A patient hangs in a belt, and on each side a strap carries it up to the machine's hip bracket. Design the piece on the bracket that the strap loops round.

- Datum: the hip axis. The bracket's inner face is flat and 60 mm wide, ends 199 mm above the axis and has M5 threads on its centreline at 172 and 190 mm.
- That face stands 175 mm from the machine's centre plane and can be set 15 mm further in or 55 mm further out.
- Strap: 25 x 1.5 mm webbing. It leaves the belt 227 mm above the axis, 155 mm from the centre plane.
- Load: 1,000 N of patient, shared by two straps. One strap must also hold it all when pulling straight down.
- The patient's side touches it, so nothing may stand proud there.
- Needed: 200 a year.

A flat plate with a slot does the job. It is the inward pull that sizes it, not the weight. I put the bar about 272 mm above the hip. With 400 mm between the two keepers, the strap then leans some 52 degrees (43 mm out on 55 mm of strap, which draws the belt up), and 500 N of weight pulls inward with about 630 N. That bends the plate at the upper screw, 82 mm below the bar: 52 N m on 6 x 46 mm less the countersink, or about 230 MPa. 6061 would be near its limit. 7075 has twice that, though one strap carrying everything at that lean would use nearly all of it. Set wider still, the belt has to be let out too.

The slot is 6 x 30 mm for easy threading, under a bar 14 mm high. The screws are countersunk, so the patient's side stays flush.

The outline and slot are laser-cut, and the holes drilled in a jig. Tumbling then rounds the edges that would saw through the webbing.

CAD program (FreeCAD, mm):

```python
"""Belt keeper. Drawn about the hip, x downward; a side strap of the belt goes through its slot."""

import FreeCAD as App
import Part
from FreeCAD import Vector

CLEAR = {3: 3.4, 4: 4.5, 5: 5.5, 6: 6.6, 8: 9, 10: 11}  # ISO 273 medium
HIP_Z = 995
KEEPER, KEEPER_TOP, KEEPER_BAR, KEEPER_SLOT, KEEPER_SCREWS, KEEPER_SINK = (118, 46, 6), 1274, 14, (6, 30), (172, 190), 11.2


def rounded(w, h, r, t, at=(0, 0)):
    box = Part.makeBox(w, h, t, Vector(at[0] - w / 2, at[1] - h / 2, 0))
    return box.makeFillet(r, [e for e in box.Edges if e.BoundBox.ZLength > t / 2])


length, w, t = KEEPER
top = HIP_Z - KEEPER_TOP
keeper = rounded(length, w, 6, t, at=(top + length / 2, 0))
keeper = keeper.cut(rounded(*KEEPER_SLOT, 2, t, at=(top + KEEPER_BAR + KEEPER_SLOT[0] / 2, 0)))
for x in KEEPER_SCREWS:
    keeper = keeper.cut(Part.makeCylinder(CLEAR[5] / 2, t, Vector(-x, 0, 0)))
    keeper = keeper.cut(Part.makeCone(KEEPER_SINK / 2, 0, KEEPER_SINK / 2, Vector(-x, 0, 0)))

result = keeper
Part.show(result)
```
